This vacuum chamber houses a wafer robot between two slit valves. Datum: centre of the underside, y rearward.

The valves seat at y = ±310. Each needs a 239 x 49 mm slit at z = 118, M8 threads on 340 x 140 mm centred at z = 83, and a flat face for a 286 x 154 mm seal there. The robot sweeps 270 mm radius, from z = 41 to 135. Its feedthrough hangs below on six M8 on a 110 mm circle and needs a 60 mm hole.

Also underneath: a pump tube, 159 mm outside and 150 mm inside, at (80, 180); 24 mm ports at (150, −150), (175, −65) and (250, 15); M12 legs at (±225, ±235); four M6 motor pillars on an 80 mm square round (−139.6, 0). The lid takes four M8 on a 640 mm circle, on the diagonals. Inside is high vacuum; ten a year.

A block of 6061-T6, 620 x 620 x 175 mm, weighs about 180 kg and most of it becomes chips. At ten a year that still beats a casting, with its pattern and risk of pores, and there are no wall seams to leak.

The bore is 570 mm, which clears the robot by 15 mm and leaves 25 mm of wall at the valve faces. The outline is a square with its corners cut. Those corners are solid, so lid screws and leg threads stay outside the vacuum.

The height of 175 mm carries the valve face 12 mm past its seal's top edge. The floor is 30 mm: 1.24 × 0.1013 × (285/30)² = 11 MPa at most without holes, perhaps double beside the pump port. It is also deep enough for blind 18 mm threads under the feedthrough.

The lid's O-ring groove, 590 mm across for 5 mm cord, is cut in the top face. The pump tube sits in a 5 mm recess for its weld.

The part in build123d (millimetres):

```python
"""Transfer chamber."""

from itertools import count
from math import cos, radians, sin
from build123d import *

GROOVE_DEPTH, GROOVE_WIDTH = 0.76, 1.3  # of the cord: 24% squeeze
KF = {25: (40, 26.2, 28, 24), 40: (55, 41.2, 42, 38)}  # ISO 2861: outside, recess, tube, bore
ISO_F = {160: (225, 153, 200, 8, 150), 250: (335, 261, 310, 12, 250)}  # ISO 1609: outside, recess, bolt circle, bolts, bore
SLIT_W, SLIT_H = 239, 49  # the 236 x 46 slit for 200 mm wafers, with room for its round corners
WELD_PLAY = 0.2
SLIT_Z = 1188
NOZZLE_D = 159
NOZZLE_SPIGOT = 5
SLIT_R = 6.5
BONNET_Z = -35
BONNET_SCREWS = (340, 140)
TRANSFER_HALF, TRANSFER_FACET, TRANSFER_BORE = 310, 190, 570
TRANSFER_Z, TRANSFER_H, TRANSFER_FLOOR_T = 1070, 175, 30
TRANSFER_SEAL = (590, 5)
TRANSFER_LID_CIRCLE = 640
TRANSFER_LEGS = (450, 470)
TRANSFER_PUMP = (80, 180)
TRANSFER_GAUGE = (150, -150)
TRANSFER_ROUGHING, TRANSFER_VENT = (175, -65), (250, 15)
FEEDTHROUGH_HOLE = 60
TRANSFER_TAP = {"lid": 20, "slit valve": 18, "feedthrough": 18, "leg": 24, "pillar": 13, "sight": 12, "eye": 18}  # depths
FEEDTHROUGH_CIRCLE = 110
TURN_MOTOR_X, TURN_PILLARS = -139.6, (80, 80)  # the centres of a 495 belt
ADD, CUT = Mode.ADD, Mode.SUBTRACT
MIDDLE = [(0, 0)]
WAY = {"X": (1, 0, 0), "Y": (0, 1, 0), "Z": (0, 0, 1)}


def plane(axis, level):
    return {"X": Plane.YZ.offset(level), "Y": Plane.XZ.offset(-level), "Z": Plane.XY.offset(level)}[axis]


def polar(r, angle, centre=(0, 0)):
    return centre[0] + r * cos(radians(angle)), centre[1] + r * sin(radians(angle))


def circle(d, count, centre=(0, 0), start=None):
    """A bolt circle, straddling the x axis unless a start angle is given; of six holes, two lie on the y axis."""
    return [polar(d / 2, (180 / count if start is None else start) + 360 * k / count, centre) for k in range(count)]


def corners(w, h, centres=MIDDLE):
    return [(u + i * w / 2, v + j * h / 2) for u, v in centres for i in (-1, 1) for j in (-1, 1)]


def both(size):
    return -size, size


def boss(d, start, end, at=MIDDLE, axis="Z", mode=ADD):
    with BuildSketch(plane(axis, start)) as sketch:
        with Locations(*at):
            Circle(d / 2)
    extrude(sketch.sketch, end - start, dir=WAY[axis], mode=mode)


def bore(d, start, end, at=MIDDLE, axis="Z"):
    boss(d, start, end, at, axis, CUT)


def pad(w, h, start, end, at=MIDDLE, axis="Z", r=0, mode=ADD):
    with BuildSketch(plane(axis, start)) as sketch:
        with Locations(*at):
            if 2 * r == min(w, h):
                SlotOverall(max(w, h), min(w, h), rotation=0 if w > h else 90)
            elif r:
                RectangleRounded(w, h, r)
            else:
                Rectangle(w, h)
    extrude(sketch.sketch, end - start, dir=WAY[axis], mode=mode)


def pocket(w, h, start, end, at=MIDDLE, axis="Z", r=0):
    pad(w, h, start, end, at, axis, r, CUT)


def prism(outline, start, end, axis="Z", mode=ADD):
    with BuildSketch(plane(axis, start)) as sketch:
        Polygon(*outline, align=None)
    extrude(sketch.sketch, end - start, dir=WAY[axis], mode=mode)


def groove(seal, face, into, at=MIDDLE, axis="Z"):
    """An O-ring groove; the air presses the ring against its inner wall. seal: (mean diameter, cord) or (width, height, corner radius, cord); into: +1 or -1 along the axis."""
    *size, cord = seal
    with BuildSketch(plane(axis, face)) as sketch:
        with Locations(*at):
            for grow, mode in (((2 * GROOVE_WIDTH - 1) * cord, ADD), (-cord, CUT)):
                if len(size) == 1:
                    Circle((size[0] + grow) / 2, mode=mode)
                else:
                    RectangleRounded(size[0] + grow, size[1] + grow, size[2] + grow / 2, mode=mode)
    extrude(sketch.sketch, into * GROOVE_DEPTH * cord, dir=WAY[axis], mode=CUT)


def transfer_outline():
    a, b = TRANSFER_HALF, TRANSFER_FACET
    return [(a, -b), (a, b), (b, a), (-b, a), (-a, b), (-a, -b), (-b, -a), (b, -a)]


slit = SLIT_Z - TRANSFER_Z
with BuildPart() as part:
    prism(transfer_outline(), 0, TRANSFER_H)
    bore(TRANSFER_BORE, TRANSFER_FLOOR_T, TRANSFER_H)
    groove(TRANSFER_SEAL, TRANSFER_H, -1)
    bore(8, TRANSFER_H - TRANSFER_TAP["lid"], TRANSFER_H, circle(TRANSFER_LID_CIRCLE, 4))
    pocket(SLIT_W, SLIT_H, *both(TRANSFER_HALF), [(0, slit)], "Y", r=SLIT_R)
    for side in both(1):
        bore(8, side * TRANSFER_HALF, side * (TRANSFER_HALF - TRANSFER_TAP["slit valve"]), corners(*BONNET_SCREWS, [(0, slit + BONNET_Z)]), "Y")
    bore(FEEDTHROUGH_HOLE, 0, TRANSFER_FLOOR_T)
    bore(8, 0, TRANSFER_TAP["feedthrough"], circle(FEEDTHROUGH_CIRCLE, 6))
    bore(ISO_F[160][4], 0, TRANSFER_FLOOR_T, [TRANSFER_PUMP])
    bore(NOZZLE_D + WELD_PLAY, 0, NOZZLE_SPIGOT, [TRANSFER_PUMP])
    bore(KF[25][3], 0, TRANSFER_FLOOR_T, [TRANSFER_GAUGE, TRANSFER_ROUGHING, TRANSFER_VENT])
    bore(12, 0, TRANSFER_TAP["leg"], corners(*TRANSFER_LEGS))
    bore(6, 0, TRANSFER_TAP["pillar"], corners(*TURN_PILLARS, [(TURN_MOTOR_X, 0)]))

result = part.part
```
